In an air cylinder, the M8 tie rods end exactly where the customer's M8 mounting screws must go in, so one nut has to serve both. It sits in a round pocket, 12.5 mm across and 32.1 mm deep from the cap's outer face. The tie rod comes up through the pocket's floor and ends 22 mm below the face. The mounting screw enters from the face and reaches 18.5 mm down. The nut is tightened from the face to 10 N m, which loads the rod with about 6.2 kN, and it must not stand above the face. A cylinder has eight, so 3,200 are needed a year.

The pocket leaves no room for a spanner, so the nut is a 12 mm sleeve driven by an 8 mm hexagon socket in its outer end. The socket is 4 mm deep. An 8.2 mm pilot bore runs 5 mm deep, giving the broach an end to run into and letting the M8 screw pass.

One M8 thread runs through the rest. The tie rod holds on 10 mm and the screw on about 13 mm, with 3.5 mm between their ends.

At 32 mm long, the nut stops 0.1 mm below the face. If a mounting screw pulls it outward, it meets the mounted part after 0.1 mm, so the tie rod can't be stretched further.

The wall outside the thread carries 6,200 N / 63 mm², about 100 MPa. Free-cutting steel takes that, and 3,200 a year suit bar turning. The nuts are blackened.

CAD program (CadQuery, mm):

```python
"""Sleeve nut. Tapped through: the tie rod enters by the countersink below, a mounting screw through the hexagon socket."""

import math

import cadquery as cq

BOLT_D = 8
SMALL_EDGE = 0.3
SLEEVE_NUT_D, SLEEVE_NUT_LENGTH = 12, 32
SOCKET_AF, SOCKET_DEPTH = 8, 4
SOCKET_PILOT_D, SOCKET_PILOT = 8.2, 5

nut = (
    cq.Workplane("XY")
    .circle(SLEEVE_NUT_D / 2)
    .extrude(SLEEVE_NUT_LENGTH)
    .edges("%CIRCLE")
    .chamfer(SMALL_EDGE)
    .faces(">Z")
    .workplane(origin=(0, 0, SLEEVE_NUT_LENGTH))
    .cboreHole(BOLT_D, SOCKET_PILOT_D, SOCKET_PILOT)
    .faces("<Z")
    .edges(cq.selectors.RadiusNthSelector(0))
    .chamfer(SMALL_EDGE)
)

socket = (
    cq.Workplane("XY", origin=(0, 0, SLEEVE_NUT_LENGTH))
    .polygon(6, SOCKET_AF / math.cos(math.pi / 6))
    .extrude(-SOCKET_DEPTH)
)

result = nut.cut(socket)
```
